Three of these in each gauge, 9,000 a year, connect the removable head to the earthed rim of its vacuum tube and push the head against its lock. The rim, which is the datum, is a flat ring from Ø26 to Ø28.4. Each part is clamped under a circuit board 6 mm above it, on a Ø8 post with an M3 screw 27.5 mm from the axis; two Ø1.5 studs, 5.25 mm either side of the screw, aim it 26° off the line to the axis. It must press with at least 4 N, allow the head to come 1.8 mm closer with no more than 10 N, and still touch after the head has lifted 2 mm.

Low force over a long travel calls for a long leaf. The line set by the studs crosses the rim twice, 18.5 and 30.9 mm from the screw. I use the far crossing: the free arm is then 26.9 mm instead of 14.5, and the same travel causes less than a third of the stress.

The leaf is stamped from hard 301 strip, 0.38 thick. It tapers from 15 mm at the post to 4 mm at the tip, which evens out the stress. It slopes down at 12° and ends in an upturned tip that slides on the rim.

Bent 6° further than it sits, it gives 4.5 N and follows the rim for 2.8 mm. Pushed 1.8 mm closer it gives 7.4 N, and 7.4 × 26.9 / (15 × 0.38² / 6) = 550 MPa, against 965 MPa for the strip.

The model, in FreeCAD:

```python
"""Earth spring, drawn as it sits on the rim; it is made with 6 degrees more bend at the post.

The origin is on the screw's axis at the leaf's underside, 5.62 above the rim, and x runs toward the tip.
TUBE_L and SUPPLY_Z are heights from the tube's other end.
"""

import FreeCAD as App
import Part
from FreeCAD import Vector
from math import copysign, cos, radians, sin

TUBE_L = 79
POST_D = 8
SCREW_HOLE_D = 3.4
SUPPLY_Z = 85
SPRING_W, SPRING_TIP_W, SPRING_T, SPRING_R, SPRING_HEEL, SPRING_CORNER = 15, 4, 0.38, 2, 3.5, 2
SPRING_SLOPE = 12
STUD_D = 1.5
STUD_Y = 5.25
TIP_ANGLE = 25
TIP_L = 1.5
POST_TOP = SUPPLY_Z - SPRING_T
STUD_HOLE_D = STUD_D + 0.15


def ramp(drop, angle, radius):
    """The end of a leaf that slopes down by drop to a spoon tip: bend, straight, bend, straight."""
    return -angle, (drop - 2 * radius * (1 - cos(radians(angle)))) / sin(radians(angle)), angle + TIP_ANGLE, TIP_L


EARTH_SPRING = dict(width=SPRING_W, t=SPRING_T, r=SPRING_R, start=(-SPRING_HEEL, SPRING_T / 2),
                    path=(SPRING_HEEL + POST_D / 2, *ramp(POST_TOP - TUBE_L, SPRING_SLOPE, SPRING_R + SPRING_T / 2)))


def normal(heading):
    """The upward normal, in the XZ plane, of a line with this heading."""
    return Vector(-sin(radians(heading)), 0, cos(radians(heading)))


def strip(path, width, t, r, start, heading=0):
    point = Vector(start[0], -width / 2, start[1])
    up = normal(heading) * (t / 2)
    first = Part.LineSegment(point + up, point - up).toShape()
    lower, upper = [], []
    for angle, length in zip((0, *path[1::2]), path[::2]):
        if angle:
            bend = copysign(r + t / 2, angle)
            centre = point + normal(heading) * bend
            turns = [normal(heading + angle * f) for f in (0, 0.5, 1)]
            lower.append(Part.Arc(*[centre + n * (-t / 2 - bend) for n in turns]).toShape())
            upper.append(Part.Arc(*[centre + n * (t / 2 - bend) for n in reversed(turns)]).toShape())
            heading += angle
            point = centre - normal(heading) * bend
        end = point + Vector(cos(radians(heading)), 0, sin(radians(heading))) * length
        up = normal(heading) * (t / 2)
        lower.append(Part.LineSegment(point - up, end - up).toShape())
        upper.append(Part.LineSegment(end + up, point + up).toShape())
        point = end
    last = Part.LineSegment(point - up, point + up).toShape()
    profile = Part.Face(Part.Wire([first, *lower, last, *reversed(upper)]))
    return profile.extrude(Vector(0, width, 0))


def tapered_leaf(leaf, root, tip_w):
    """A strip that narrows from x = root to its tip, which evens out its stress."""
    body = strip(**leaf)
    side = leaf["width"] / 2
    tip_x = max(v.X for v in body.Vertexes)
    height = body.BoundBox.ZLength
    outline = [(root, side), (tip_x, tip_w / 2), (tip_x + 1, tip_w / 2), (tip_x + 1, side + 1), (root, side + 1),
               (root, side)]
    waste = Part.Face(Part.makePolygon([Vector(x, y, -height) for x, y in outline])).extrude(Vector(0, 0, 2 * height))
    return body.cut(waste).cut(waste.mirror(Vector(0, 0, 0), Vector(0, 1, 0)))


STUDS = [(0, -STUD_Y), (0, STUD_Y)]

spring = tapered_leaf(EARTH_SPRING, POST_D / 2, SPRING_TIP_W)
corners = [e for e in spring.Edges
           if abs(e.CenterOfMass.x + SPRING_HEEL) < 0.001 and e.Length < 2 * SPRING_T]
spring = spring.makeFillet(SPRING_CORNER, corners)
spring = spring.cut(Part.makeCylinder(SCREW_HOLE_D / 2, SPRING_T + 2, Vector(0, 0, -1)))
for x, y in STUDS:
    spring = spring.cut(Part.makeCylinder(STUD_HOLE_D / 2, SPRING_T + 2, Vector(x, y, -1)))

result = spring
Part.show(result)
```
